A robot's wrist-tilt reducer is driven by an 8 mm shaft that turns at up to 3,600 rpm, and this part holds that shaft's two 8 x 19 x 6 mm ball bearings and an 8 x 15 x 3 mm lip seal, which keeps the reducer's grease off a toothed belt. Counted from the outer face of the forearm's cheek, the cheek is 5 mm thick with a 51 mm bore, eight 3.4 mm screw holes on a 61 mm circle and a machined seat 74 mm across; behind it lies the reducer's case, 70 mm across, also bored 51 mm up to a lip 12.6 mm in, with eight M3 threads on a 61 mm circle, and its generator starts 14 mm in. The shaft's shoulder for the inner bearing lies 12.5 mm in, the pulley's hub starts 3 mm out and the belt's edge runs 5.5 mm out, pulling with about 75 N plus tension. Yearly need: 200.

Three things must share one axis here: the cheek, the reducer and the shaft. A single turned sleeve does that. Its 50.96 mm pilot is 12.5 mm long, so it fills the cheek's bore and enters the reducer's case by 7.5 mm, centring both. That leaves 0.1 mm before the case's lip, which a cheek milled 0.1 mm thin would use up, so the pilot's length is toleranced -0.1 to -0.3 mm. The inner bearing then stands out of it by as much, well inside the lip's bore.

From shoulder to pulley hub there are 15.5 mm. Two 6 mm bearings leave 3.5 mm between them, just enough for the 3 mm seal. The bearing seats are 19 mm and the bore between them 15 mm, so its two shoulders locate the bearings and its wall holds the seal.

A 70 mm flange, 3 mm thick, lies on the cheek. Eight M3 screws go through flange and cheek into the reducer, so one ring of screws holds everything. Their heads are countersunk: a plain 3 mm head would stand 6 mm out and foul the belt at 5.5.

The loads are light, so 6061 aluminium will do. It is turned from both ends, drilled and anodised, with its fits masked.

The part in OpenSCAD (millimetres):

```openscad
// J5 sleeve: it carries the input shaft of the wrist's tilt. Z is its axis and points outward; the cheek's outer face lies at z = 65.

$fn = 96;

eps = 0.01;

SCREW_M = 3;
CLEARANCE = 3.4;
SUNK_HEAD = 2.24;

CHEEK_FLOOR = 65;
J5_PILOT_D = 51;
J5_CASE_PCD = 61;
J5_CASE_COUNT = 8;
J5_CASE_FIRST = 22.5;

EDGE_BREAK = 0.5;

CARTRIDGE_IN = 52.5;
CARTRIDGE_OUT = 68;
BEARING_D = 19;
BEARING_WIDTH = 6;
CARTRIDGE_BEARINGS = [CARTRIDGE_IN, CARTRIDGE_OUT - BEARING_WIDTH];  // sealed 698 bearings
CARTRIDGE_SEAL_D = 15;
FLANGE_D = 70;

// The half section: (radius, height), with a chamfer on each free edge.
module half_section() {
    c = EDGE_BREAK;
    pilot = (J5_PILOT_D - 0.04) / 2;
    flange = FLANGE_D / 2;
    seat = BEARING_D / 2;
    seal = CARTRIDGE_SEAL_D / 2;
    inner_seat_end = CARTRIDGE_BEARINGS[0] + BEARING_WIDTH;
    outer_seat = CARTRIDGE_BEARINGS[1];

    polygon([
        // outside
        [pilot - c, CARTRIDGE_IN],
        [pilot, CARTRIDGE_IN + c],
        [pilot, CHEEK_FLOOR],
        [flange - c, CHEEK_FLOOR],
        [flange, CHEEK_FLOOR + c],
        [flange, CARTRIDGE_OUT - c],
        [flange - c, CARTRIDGE_OUT],
        // inside
        [seat + c, CARTRIDGE_OUT],
        [seat, CARTRIDGE_OUT - c],
        [seat, outer_seat],
        [seal + c, outer_seat],
        [seal, outer_seat - c],
        [seal, inner_seat_end + c],
        [seal + c, inner_seat_end],
        [seat, inner_seat_end],
        [seat, CARTRIDGE_IN + c],
        [seat + c, CARTRIDGE_IN]
    ]);
}

// A clearance hole with a countersink, down from the flange's outer face.
module sunk_hole() {
    r = SUNK_HEAD * SCREW_M / 2;
    deep = CARTRIDGE_OUT - CHEEK_FLOOR;
    translate([0, 0, -deep - eps])
        cylinder(d = CLEARANCE, h = deep + 2 * eps);
    translate([0, 0, 1 - r])
        cylinder(r1 = 1, r2 = r + eps, h = r - 1 + eps);
}

difference() {
    rotate_extrude($fn = 192) half_section();
    for (k = [0 : J5_CASE_COUNT - 1])
        rotate([0, 0, J5_CASE_FIRST + 360 * k / J5_CASE_COUNT])
            translate([J5_CASE_PCD / 2, 0, CARTRIDGE_OUT])
                sunk_hole();
}
```
